Needed: a rigid left hand for a display robot. It gestures but holds nothing. It should look relaxed, with an adult's length of 190 to 240 mm from wrist axis to fingertip.

Datum: the middle of the wrist axis, which runs fore and aft; mm.

- The hand tips 20° each way on a 6 mm pin.
- Forearm plates stand 14 before and behind the datum, with round ends of radius 19 about the axis. A block lies 12 above the axis.
- A motor head between them is 12.6 long on the axis and reaches 10 below it.
- A metal lever drives the hand and stops it against the block. It lies 7.6 to 13.6 behind the datum, is 14 wide and ends 28 below. Two M3 screws pass through it from behind, 15 and 23.5 below.
- The lever gives up to 0.8 N m; keep the hand under 0.2 kg.
- While the arm hangs, the thigh stands 50 toward the body at the fingertips. The hand tips only once the arm is spread.

Dry indoor use, 5 a year.

Weight decides the build: the hand is hollow, with walls of about 2 mm, printed in PA12 and painted. A 5 mm hole in the neck and 4 mm openings at the fingertips let the loose powder out. The thumb's hollow starts 2 mm further down than the thumb itself, so that a 2 mm wall closes its root, in front of the neck: a hollow from the same plane would leave a slit of about 14 × 3.6 mm toward the wrist.

The lever lies in a pocket 14.3 wide at the back of the neck, so its tail has 0.15 on each side. Two 4 mm holes, 7 deep, take M3 inserts. At 0.8 N m, the screws 8.5 apart share a couple of 94 N.

In front, a single prong with a 6.3 mm hole rides on the pin. Its roof slopes at 20° and stays 0.4 below the lever's reach, so the metal lever takes the stop and not the nylon.

The neck is 26 mm deep between plates 28 apart. The palm widens only from about 25 below the axis, outside the plates' 19 mm ends.

The fingers reach about 41 mm toward the body and end about 220 below the axis, clear of the thigh.

The model, in build123d:

```python
"""Hand left."""

import math
from build123d import *

X, Y, Z = Vector(1, 0, 0), Vector(0, 1, 0), Vector(0, 0, 1)
CUT = Mode.SUBTRACT
SIDES = {"left": 1, "right": -1}
WRIST_RANGE = (-20, 20)
FOREARM = 248
WRIST_BLOCK = (-236, -222)
WRIST_PIN_D = 6
PALM_T, PALM = 22, [(-13, -12), (13, -12), (13, -28, 2), (39, -38, 12), (50, -96, 60), (47, -132, 3), (-27, -132, 3), (-30, -60, 30), (-13, -26, 6)]
WRIST_DROP, FORK_W = {"left": 0, "right": 12}, 9.5  # the right hand's neck is 12 longer; half width of the prong
LEVER_Y, LEVER_TAIL, LEVER_SCREWS = (7.6, 13.6), (7, -28), [(0, -15), (0, -23.5)]  # the wrist lever's faces; its tail's half width and end
HAND_WALL, PALM_ROOM = 2, [(-11, -30, 3), (11, -30, 3), (37, -40, 10), (48, -96, 58), (45, -130, 2), (-25, -130, 2), (-28, -60, 28)]
FINGERS = [(-19, 1, 1), (0, 1.04, 0.9), (19, 0.96, 0.6), (38, 0.76, 0.35)]  # place across the palm; length and curl against the index finger's
FINGER = [(0, 8, 17), (0, -10, 18), (-9, -45, 17), (-36, -82, 14)]  # x, z from the knuckle line, thickness
THUMB = [(0, -12, -36, 18, 22), (-5, -35, -86, 21, 22), (-14, -58, -114, 19, 19), (-31, -88, -138, 16, 16)]  # x, y, z, width, depth
THUMB_BALL, TIP_R = (9, 3), 2.8  # the ball of the thumb starts so far from its root, and is so much deeper
INSERT_L = 6


def outline(*corners):
    """A flat face through corners (u, v) or (u, v, radius)."""
    points, bends = [Vector(*c[:2]) for c in corners], []
    for k, (corner, p) in enumerate(zip(corners, points)):
        back, on = (points[k - 1] - p).normalized(), (points[(k + 1) % len(points)] - p).normalized()
        half, r = math.acos(back.dot(on)) / 2, corner[2] if len(corner) > 2 else 0
        reach = r / math.tan(half)
        bends.append((p + back * reach, p + (back + on).normalized() * (r / math.sin(half) - r), p + on * reach) if r else (p,))
    edges = []
    for bend, following in zip(bends, bends[1:] + bends[:1]):
        if len(bend) == 3:
            edges.append(Edge.make_three_point_arc(*bend))
        if (following[0] - bend[-1]).length > 1e-6:
            edges.append(Edge.make_line(bend[-1], following[0]))
    return Face(Wire(edges))


def box(u0, v0, u1, v1, r=0):
    return outline((u0, v0, r), (u1, v0, r), (u1, v1, r), (u0, v1, r))


def disc(centre, d):
    return Face(Wire.make_circle(d / 2, Plane((*centre, 0))))


def mirrored(half):
    """The corners of an outline that is symmetric about u = 0, from those of its right half."""
    return half + [(-c[0], *c[1:]) for c in reversed(half) if c[0]]


def polar(r, angle, centre=(0, 0)):
    return centre[0] + r * math.cos(math.radians(angle)), centre[1] + r * math.sin(math.radians(angle))


def prism(sketches, axis, start, end, mode=Mode.ADD):
    """Extrudes one sketch or a list of them along "x", "y" or "z"."""
    plane, way = {"x": (Plane.YZ, X), "y": (Plane.XZ, Y), "z": (Plane.XY, Z)}[axis]
    faces = [Pos(way * start) * (plane * f) for f in (sketches if isinstance(sketches, list) else [sketches])]
    extrude(faces, amount=end - start, dir=way, mode=mode)


def aim(point, way, across=None):
    """The place at point whose z axis looks along way."""
    return Location(Plane(origin=point, x_dir=across, z_dir=way))


def gable(reach):
    """Half the head of a prong, whose slopes lie flat under the wrist block at the ends of the range."""
    ridge = polar(reach, 90 - WRIST_RANGE[1])
    return [(FORK_W, ridge[1] - (FORK_W - ridge[0]) * math.tan(math.radians(WRIST_RANGE[1]))), ridge]


name = "left"

side, drop, (tail, end) = SIDES[name], WRIST_DROP[name], LEVER_TAIL
palm = outline(*PALM[:2], *[(y, z - drop, r) for y, z, r in PALM[2:]])
digits = [[(Pos(side * x * curl, y, PALM[5][1] - drop + z * length) * Rot(0, -side * x * curl, 0), t, 16) for x, z, t in FINGER] for y, length, curl in FINGERS]
spots = [Vector(side * x, y, z - drop) for x, y, z, _, _ in THUMB]
ways = [(spots[min(k + 1, 3)] - spots[max(k - 1, 0)]).normalized() for k in range(4)]
digits.append([(aim(p, way, X - way * way.X), w, d) for p, way, (*_, w, d) in zip(spots, ways, THUMB)])
with BuildPart() as part:
    prism(palm, "x", -PALM_T / 2, PALM_T / 2)
    fillet(part.faces().filter_by(Axis.X).edges(), 1.5)
    prism(outline(*mirrored([(FORK_W, -20), *gable(WRIST_BLOCK[0] + FOREARM - 0.4)])), "y", -LEVER_Y[1], -6.7)
    for joints in digits:
        loft([at * box(-w / 2, -d / 2, w / 2, d / 2, 3) for at, w, d in joints], ruled=True)
        fillet(part.faces().sort_by_distance(joints[-1][0].position)[0].edges(), TIP_R)
    loft([at * Pos(0, 0, along) * box(-w / 2 + 0.5, -(d + THUMB_BALL[1]) / 2, w / 2 - 0.5, (d + THUMB_BALL[1]) / 2, 3) for (at, w, d), along in zip(digits[-1], (THUMB_BALL[0], -1))], ruled=True)
    prism(outline(*[(y, z - drop, r) for y, z, r in PALM_ROOM]), "x", HAND_WALL - PALM_T / 2, PALM_T / 2 - HAND_WALL, CUT)
    for joints in digits:
        root = HAND_WALL * (joints is digits[-1])  # the thumb's root stands out of the palm, and so gets a wall
        rooms = [at * Pos(0, 0, along) * box(HAND_WALL - w / 2, HAND_WALL - d / 2, w / 2 - HAND_WALL, d / 2 - HAND_WALL, 2) for (at, w, d), along in zip(joints[:-1], (root, 0, 0))]
        loft([*rooms, joints[-1][0] * box(-2, -2, 2, 2, 1)], ruled=True, mode=CUT)
    prism(disc((0, -3.7), 5), "z", -40 - drop, 0, CUT)
    prism(disc((0, 0), WRIST_PIN_D + 0.3), "y", -20, 0, CUT)
    prism(box(-tail - 0.15, end - 0.2, tail + 0.15, 0, 3), "y", LEVER_Y[0], 20, CUT)
    prism([disc(p, 4) for p in LEVER_SCREWS], "y", LEVER_Y[0] - INSERT_L - 1, LEVER_Y[0], CUT)

result = part.part
```
